Bolt cutter handles end in bare steel tube, and this part gives the hand its hold. The tube is 17.2 mm outside and runs straight for 102 mm from a slight bend, which is the datum; the bend's curve ends 3 mm along.

Gloved hands need at least 100 mm of length and push with 400 N, often wet or greasy, and must not slide off either end. The part must stay on the tube when pulled.

With the tool shut, the two tubes' axes are 89 mm apart at the datum and 97 mm at the tubes' ends. Keep 55 mm clear between the two grips for fingers. The tool also hangs by this part from a 5 mm peg, set square to the plane of the handles. Yearly quantity: 60,000.

Holding on the tube and holding the hand both call for a soft, tough material, so I mould it in TPU. The bore narrows from 16.8 to 16.2 mm and stretches over the 17.2 mm tube; glue does the rest. Up to 9 mm from the datum it is 17.4 mm wide, so the tube starts in easily.

It is 124 mm long. Its belly swells into a hook at each end, which keeps a wet hand from sliding off. The rear hook reaches furthest, 18.5 mm from the axis, and still leaves 62 mm between the grips.

The mould opens in two halves along the outline, with a core that draws out of the mouth. The 6.5 mm hanging hole runs in the direction of opening and widens by 3° a side, so it needs no slide. The bore goes 8 mm past the tube's end, and a small nose on the core hollows the tail, which would otherwise be a thick lump that sinks as it cools.

The model, in FreeCAD:

```python
"""Grip."""

import FreeCAD as App
import Part
from FreeCAD import Vector
from math import atan, cos, pi, radians, sin, tan

TUBE_END = 102  # beyond the bend
GRIP_MOUTH = [(2.5, 10.5, 10), (8.5, -10)]
GRIP_BACK = [(12, 15.5, 14), (15.5, 13.4, 12.6), (20, 12, 11.6), (28, 11.3, 11), (40, 11.5, 11), (70, 12.6, 11.2), (98, 13.4, 11.3),
             (109, 11.5, 10.8), (116.5, 7, 9), (122, 0.5, 6.4), (125, -6.5, 4.4), (126.3, -13, 2.9), (125.8, -17.2, 1.2)]
GRIP_BELLY = [(19, -14), (22, -12.5), (26, -11.4), (32, -11), (42, -11.2), (70, -12.6), (96, -13.7), (105, -13.9), (111, -14.3),
              (116, -15.6), (120, -17.3), (123.5, -18.5)]
HANG_AT, HANG_D = (116, -6), 6.5
GRIP_BORE, GRIP_DEPTH, GRIP_DOME = 16.2, TUBE_END + 8, 7  # stretched over the tube
GRIP_LEAD = [(9, 17.4), (16, 16.8)]  # (x, bore): the mouth takes the tube freely, and the bore tapers from there
CORE_NOSE_R, CORE_NOSE_L = 2.5, 5  # cores out the tail


def spline(points):
    curve = Part.BSplineCurve()
    curve.interpolate([Vector(*p) for p in points])
    return curve


def grip_section(back, belly):
    """An oval from the grip's back to its belly."""
    x, y, high = back
    belly = Vector(*belly)
    across = Vector(x, y, 0) - belly
    middle = belly + across * 0.5
    oval = [middle + across * (cos(k * pi / 16) / 2) + Vector(0, 0, high * sin(k * pi / 16)) for k in range(33)]
    return Part.Wire([spline(oval[:17]).toShape(), spline(oval[16:]).toShape()])


def grip_body():
    back = spline(GRIP_BACK).discretize(Number=31)
    belly = spline(GRIP_BELLY).discretize(Number=31)
    sections = [grip_section(b, c) for b, c in zip(back, belly)]
    mouth = Part.makeLoft([grip_section(*GRIP_MOUTH), sections[0]], True)
    body = Part.makeLoft(sections, True, False, False, 8)
    hang_r = HANG_D / 2
    hang_end_r = hang_r + 12 * tan(radians(3))
    hang_hole = Part.makeCone(hang_r, hang_end_r, 12, Vector(*HANG_AT, 0), Vector(0, 0, 1)).fuse(
        Part.makeCone(hang_r, hang_end_r, 12, Vector(*HANG_AT, 0), Vector(0, 0, -1))
    )
    return mouth.fuse(body).cut(hang_hole)


def grip_core():
    lead = [Vector(x, bore / 2, 0) for x, bore in [(0, GRIP_LEAD[0][1]), *GRIP_LEAD]]

    # the dome is tangent to the end and to the tapered bore
    taper = atan((lead[-1].y - GRIP_BORE / 2) / (GRIP_DEPTH - lead[-1].x))
    centre = Vector(GRIP_DEPTH - GRIP_DOME, GRIP_BORE / 2 + GRIP_DOME * tan(taper) - GRIP_DOME / cos(taper), 0)
    dome = [centre + Vector(cos(a), sin(a), 0) * GRIP_DOME for a in (0, (pi / 2 - taper) / 2, pi / 2 - taper)]

    outline = Part.makePolygon([dome[2], *lead[::-1], Vector(0, 0, 0), Vector(GRIP_DEPTH, 0, 0), dome[0]])
    profile = Part.Face(Part.Wire([*outline.Edges, Part.Arc(*dome).toShape()]))
    bore = profile.revolve(Vector(0, 0, 0), Vector(1, 0, 0), 360)
    nose = Part.makeCylinder(CORE_NOSE_R, 2 * CORE_NOSE_L, Vector(GRIP_DEPTH - CORE_NOSE_L, CORE_NOSE_R, 0), Vector(1, 0, 0))
    tip = Part.makeSphere(CORE_NOSE_R, Vector(GRIP_DEPTH + CORE_NOSE_L, CORE_NOSE_R, 0), Vector(1, 0, 0), 0, 90, 360)
    return bore.fuse(nose.fuse(tip))


result = grip_body().cut(grip_core())
Part.show(result)
```
